Nine of these drive each swash-plate motor, so the yearly number is 13,500. Take the centre of the piston's ball end as datum.

The ball sits in a bronze shoe with a 20 mm spherical socket. The shoe's rim is closed over the ball up to 4.5 mm past its centre, and leans up to 17° any way. Oil has to reach the shoe's sole through the piston.

The other end works in a steel bore of 27 mm, 78.5 mm deep. The ball's centre moves between 32.8 and 2.2 mm outside the bore's mouth. The bore's floor must not be touched.

At 34 MPa the oil pushes with 19.5 kN, and the sloping plate adds 6.0 kN sideways at the ball. The block turns at up to 2,100 rpm. Play in the bore should be 0.03 to 0.05 mm.

Both ends slide under load, so the piston is case-hardening steel 16MnCr5, turned from bar, hardened, and ground on body and ball. The body is 26.96 mm, for 0.04 mm of play.

It ends 79 mm from the ball's centre. That clears the bore's floor by 1.7 mm when fully in, and still leaves 46 mm guided when fully out.

The neck leaves the ball 50° above its equator, and the 1.2 mm radius in that corner begins at 44.6°. The shoe's rim reaches 26.7°, and 43.7° when it leans, so it stays clear, but only by 0.15 mm: the radius must not grow. The neck is about 13 mm thick there. Thrust gives 160 MPa and the side force, 7.6 mm away, 220 MPa, so 380 MPa together; a 1.2 mm radius eases the corner.

A 14 mm bore, 54 mm deep, takes out 65 g of moving mass and leaves walls of 6.5 mm. From its floor a 3 mm hole carries oil through the ball to the shoe.

The model, in CadQuery:

```python
"""Piston."""

from math import cos, radians, sin
import cadquery as cq

PISTON_D = 27
PISTON_L = 79
PISTON_PLAY = 0.04
BALL_D = 20

PISTON_BALL_R, NECK_ANGLE, PISTON_SHOULDER = (BALL_D - PISTON_PLAY) / 2, 50, 19
PISTON_HOLLOW = (3, 14, 54)  # through hole diameter, bore diameter, bore depth
PISTON_R = (PISTON_D - PISTON_PLAY) / 2

# Three points on the ball's outline: the edge of its flat end, its equator, and the foot of the neck.
ball = [(PISTON_BALL_R * cos(radians(a)), PISTON_BALL_R * sin(radians(a))) for a in (-72, 0, NECK_ANGLE)]

result = (
    cq.Workplane("XZ")
    .moveTo(0, ball[0][1])
    .lineTo(*ball[0])
    .threePointArc(ball[1], ball[2])
    .lineTo(PISTON_R, PISTON_SHOULDER)
    .lineTo(PISTON_R, PISTON_L)
    .lineTo(0, PISTON_L)
    .close()
    .revolve(360, (0, 0, 0), (0, 1, 0))
    .edges(cq.selectors.NearestToPointSelector((0, 0, ball[2][1])))
    .fillet(1.2)
    .faces(">Z")
    .edges()
    .chamfer(0.5)
    .faces(">Z")
    .workplane(origin=(0, 0, PISTON_L))
    .cboreHole(*PISTON_HOLLOW)
)
```
